A thin sheet-metal hood stands on the steel deck of a machine and has to come off for major repairs. Along the foot of each side wall it needs a piece that joins wall to deck.

- Wall: 1.5 mm steel, vertical, to which the piece may be welded.
- Deck: steel, 18 mm thick, which may be tapped.
- The wall is straight for 808 mm, between the front corner's curve and a flange of the rear wall.
- A fitter reaches the joint only from inside the hood, with a socket wrench.
- Load: someone pulls sideways at the hood's top with 200 N, 1,260 mm above the deck. The two side walls stand 897 mm apart.
- Painted; 120 a year.

An angle does both jobs: one leg is welded to the wall, the other lies on the deck. Rolled S235 angle, 25 × 25 × 3 mm, only has to be sawn and drilled. At 780 mm long it leaves about 14 mm free at each end of the straight wall.

Four 6.6 mm holes take M6 bolts into the deck, 240 to 245 mm apart. They lie 14 mm from the wall. That gives a 15 mm socket 3.5 mm of room beside the upright leg, and leaves 7.7 mm of metal to the free edge.

The load is small. A pull of 200 N at 1,260 mm lifts one side by 200 × 1,260 / 869, or 290 N, between the two rows of bolts. That is about 73 N a bolt, before the hood's own weight helps. The wall pulls 14 mm to one side of the bolts, so the leg can pry on its free edge, 11 mm beyond them. At worst a bolt then carries 73 × 25 / 11, or about 166 N, which is still little for an M6. The hole pattern is symmetrical, so one piece fits left and right.

The model, in FreeCAD:

```python
"""Hood foot. x runs inward from the wall, y up from the deck, z along the wall from the middle of the piece."""

import FreeCAD as App
import Part
from FreeCAD import Vector

CLEAR = {3: 3.4, 4: 4.5, 5: 5.5, 6: 6.6, 8: 9, 10: 11, 12: 13.5, 16: 17.5}
ANGLE = 25
ANGLE_T = 3
HOOD_FOOT_YS, HOOD_SCREW_IN = (165, 945), 14
HOOD_SCREWS = (-365, -120, 120, 365)
FRONT = Vector(0, -1, 0)


def drill(shape, points, way, d, depth):
    """Holes in a face that looks along way."""
    return shape.cut([Part.makeCylinder(d / 2, depth, p, way * -1) for p in points])


def angle_bar(length, leg=ANGLE, t=ANGLE_T):
    """Its corner runs along z, its legs along x and y."""
    corner = Vector(0, 0, -length / 2)
    bar = Part.makeBox(leg, t, length, corner)
    return bar.fuse(Part.makeBox(t, leg, length, corner)).removeSplitter()


def make_hood_foot():
    foot = angle_bar(HOOD_FOOT_YS[1] - HOOD_FOOT_YS[0])
    return drill(foot, [Vector(HOOD_SCREW_IN, 0, z) for z in HOOD_SCREWS], FRONT, CLEAR[6], ANGLE_T)


result = make_hood_foot()
Part.show(result)
```
